This is the upper front cover of an indoor robot, from a scanner slot at 191 mm above the floor to a seal at 365.5 mm. At the sides it meets the rear cover, 470 mm wide outside, 105 mm ahead of the drive axle. A depth camera looks forward through it: its face, 80 × 20 mm, stands 348 mm ahead of the axle and is centred 205.5 mm above the floor. A dark pane, 102 × 31 × 1.5 mm, is taped flat to the inside in front of the camera. The cover may reach 360 mm ahead, has to withstand bumps from carts and feet, and should show no sharp corners. The maker has no press tools. 300 are needed each year.

Without press tools the cover has to be a single-curved strip. I laser-cut 1.2 mm DC01 and roll it, 174.5 mm high; it can then be welded to flat plates at top and bottom and painted.

The front stands 352 mm ahead of the axle. Behind the sheet and the pane, that leaves 1.3 mm to the camera. The sides fall back by 30 mm in bends of 540 mm radius, because a curved panel dents less easily than a flat one. Between these bends about 105 mm stay flat, just enough for the 102 mm pane. The corners have a radius of 30 mm.

The camera looks through a round-ended slot, 88 × 21 mm, slightly longer and taller than its face. It leaves a 4 mm strip along the lower edge, which the plate welded there must back up.

The part in build123d (millimetres):

```python
"""Front shell. z = 0 is its lower edge, 191 above the floor; y = 0 is the drive axle, and the front faces -y."""

from build123d import *

SKIN = 1.2
HALF = 235
FRONT = -352
CORNER_R = 30
BOW, BOW_X, BOW_R = 30, 125, 540
SLOT_HIGH = 191
BODY_TOP = 368
SEAM_Y = -105
WINDOW, WINDOW_Z = (88, 21), 205.5
SEAL_GAP = 2.5
COVER_TOP = BODY_TOP - SEAL_GAP


def outline(*corners):
    """A flat face through corners (x, y) or (x, y, radius)."""
    with BuildSketch() as face:
        Polygon(*[corner[:2] for corner in corners], align=None)
        for x, y, radius in (corner for corner in corners if len(corner) == 3):
            fillet(face.vertices().sort_by_distance((x, y, 0))[0], radius)
    return face.sketch


def slot(length, width, at=(0, 0), turn=0):
    """A slot with round ends."""
    with BuildSketch() as face:
        with Locations(at):
            SlotOverall(length, width, rotation=turn)
    return face.sketch


def beside(path, distance):
    """The path that runs at this distance to the left of the given one."""
    ways = [(Vector(b) - Vector(a)).normalized() for a, b in zip(path, path[1:])]
    lefts = [Vector(-way.Y, way.X) for way in ways]
    moved = [Vector(p) + (a + b) * (distance / (1 + a.dot(b))) for p, a, b in zip(path, lefts[:1] + lefts, lefts + lefts[-1:])]
    return [(p.X, p.Y) for p in moved]


def bent(path, t, radii=None):
    """The section of a sheet of thickness t that lies to the left of the path and is bent at its corners; radii are inside radii."""
    far = beside(path, t)
    near_corners, far_corners = [], []
    for k, radius in enumerate(radii or [t] * (len(path) - 2), 1):
        a, b, c = map(Vector, path[k - 1:k + 2])
        turns_left = (b - a).cross(c - b).Z > 0
        near_corners.append((*path[k], radius + t if turns_left else radius))
        far_corners.append((*far[k], radius if turns_left else radius + t))
    return outline(path[0], *near_corners, path[-1], far[-1], *far_corners[::-1], far[0])


FRONT_PATH = [(-HALF, SEAM_Y), (-HALF, FRONT + BOW), (-BOW_X, FRONT), (BOW_X, FRONT), (HALF, FRONT + BOW), (HALF, SEAM_Y)]


def cut(sketch, face=Plane.XY, reach=8):
    """An opening through the wall that lies at this face."""
    extrude(face * sketch, reach, both=True, mode=Mode.SUBTRACT)


with BuildPart() as part:
    extrude(bent(FRONT_PATH, SKIN, [r - SKIN for r in (CORNER_R, BOW_R, BOW_R, CORNER_R)]), COVER_TOP - SLOT_HIGH)
    cut(slot(*WINDOW, (0, WINDOW_Z - SLOT_HIGH)), Plane.XZ.offset(-FRONT))

result = part.part
```
